Needed: the middle piece of a biped's pelvis. Each leg arrives on its own tray, and this piece joins the two trays and carries the waist.

Datum: midline, hip axes' line, top of the hip yokes; y to the rear, z up.

- Trays: floors' top at z = 8, from |x| = 3 outward; inner wall faces at y = −13.5 and 33.5, inside bend radius 2, walls up to z = 18. Clearance holes for M2 at |x| = 6.5, 15 and 23, z = 14.5, front and rear.
- Each tray's floor is cut away up to |x| = 20 between y = −5 and 25.
- Waist support: stands on top, with M3 threads at x ±6, y −1.5 and 17, screwed from below.
- Hip drives begin at |x| = 30.
- Load: with the robot on one leg, 21 N acts 40 mm from the midline.
- Indoors; 100 a year.

The joint must align two trays and carry 21 N × 40 mm = 0.84 N m across the middle. A shallower tray that lies inside both does this with screws in shear.

I fold it from 2 mm 5052-H32, 53 mm wide. Its walls have 0.2 mm of room to the outer ones, and its rounded bends lead it in. Both walls rise to z = 18. Taken alone, two walls 2 mm thick and 10 mm high have a section modulus of 67 mm³, so the stress is about 13 MPa.

Each wall has six M2 threads, so all twelve screws go in from outside, after the legs are complete. The floor has four 3.4 mm holes for the waist support; their screw heads lie in the trays' cut-away. Two windows of 9.5 × 30 mm are cut beside them.

The part in build123d (millimetres):

```python
"""Pelvis bridge. A tray that lies in both halves and joins them; its bends lead it in."""

import math
from build123d import *

FRAME = 2
FIT = 0.2  # room on each side of whatever slides into a folded channel
M2_TAP = 2
M3_CLEAR = 3.4
SERVO_L = 40
SERVO_NOSE = 10
PLATE_RIM = 1.5
RING_W = 4
HOUSING_FLOOR = 1
HUB_COLLAR = (22, 1)
HOUSING_H = HOUSING_FLOOR + RING_W
HUB_FACE = FRAME + HOUSING_H + HUB_COLLAR[1]
PELVIS_Z = HUB_FACE - FRAME
PELVIS_FRONT = -SERVO_NOSE - PLATE_RIM - 2 * FRAME
PELVIS_BACK = SERVO_L - SERVO_NOSE + PLATE_RIM + 2 * FRAME
PELVIS_WALL_X, PELVIS_WALL_TOP, PELVIS_SCREWS, PELVIS_SCREW_Z = (3, 26.5), 18, (6.5, 15, 23), 14.5
PELVIS_NOTCH, BRIDGE_WINDOW = (20, -5, 25), (13, 22.5)
CRADLE_SCREWS = [(x, y) for x in (6, -6) for y in (-1.5, 17)]
Y = Vector(0, 1, 0)
Z = Vector(0, 0, 1)


def sin(degrees):
    return math.sin(math.radians(degrees))


def tan(degrees):
    return math.tan(math.radians(degrees))


def level(z):
    return Plane.XY.offset(z)


def front(y):
    return Plane.XZ.offset(-y)


def wall(t):
    extrude(amount=t / 2, both=True)


def outline(*corners):
    """A polygon through (x, y) or (x, y, corner radius)."""
    Polygon(*[c[:2] for c in corners], align=None)
    for x, y, *radius in corners:
        if radius:
            fillet(vertices().sort_by_distance((x, y))[0], radius[0])


def panel(x0, x1, y0, y1):
    outline((x0, y0), (x1, y0), (x1, y1), (x0, y1))


def holes(d, spots, about=(0, 0)):
    with Locations(about), Locations(*spots):
        Circle(d / 2, mode=Mode.SUBTRACT)


def windows(*openings):
    for middle, size in openings:
        with Locations(middle):
            RectangleRounded(*size, 3, mode=Mode.SUBTRACT)


def bend(t, start, end, leg_a, leg_b):
    """The bend between two walls whose outer faces would meet from start to end; the legs point along the walls."""
    start, run, half = Vector(start), Vector(end) - Vector(start), leg_a.get_angle(leg_b) / 2
    centre = start + (leg_a + leg_b).normalized() * (2 * t / sin(half))
    out_a, out_b = (start + leg * (2 * t / tan(half)) - centre for leg in (leg_a, leg_b))
    edge = [centre + out_a, centre + out_a / 2]
    section = Face(Wire.make_polygon([*edge, edge[1] + run, edge[0] + run]))
    revolve(section, Axis(centre, out_a.cross(out_b)), 180 - 2 * half)


x, floor, (w0, w1), (_, y0, y1) = PELVIS_WALL_X[1], PELVIS_Z + FRAME, BRIDGE_WINDOW, PELVIS_NOTCH
ends = (PELVIS_FRONT + FRAME + FIT, PELVIS_BACK - FRAME - FIT)
with BuildPart() as bridge:
    with BuildSketch(level(floor + FRAME / 2)):
        panel(-x, x, ends[0] + 2 * FRAME, ends[1] - 2 * FRAME)
        holes(M3_CLEAR, CRADLE_SCREWS)
        windows(*[((s * (w0 + w1) / 2, (y0 + y1) / 2), (w1 - w0, y1 - y0)) for s in (1, -1)])
    wall(FRAME)
    for y, inward in zip(ends, (1, -1)):
        bend(FRAME, (-x, y, floor), (x, y, floor), inward * Y, Z)
        with BuildSketch(front(y + inward * FRAME / 2)):
            outline((-x, floor + 2 * FRAME), (x, floor + 2 * FRAME), (x, PELVIS_WALL_TOP, 2), (-x, PELVIS_WALL_TOP, 2))
            holes(M2_TAP, [(s * u, PELVIS_SCREW_Z) for u in PELVIS_SCREWS for s in (1, -1)])
        wall(FRAME)

result = bridge.part
```
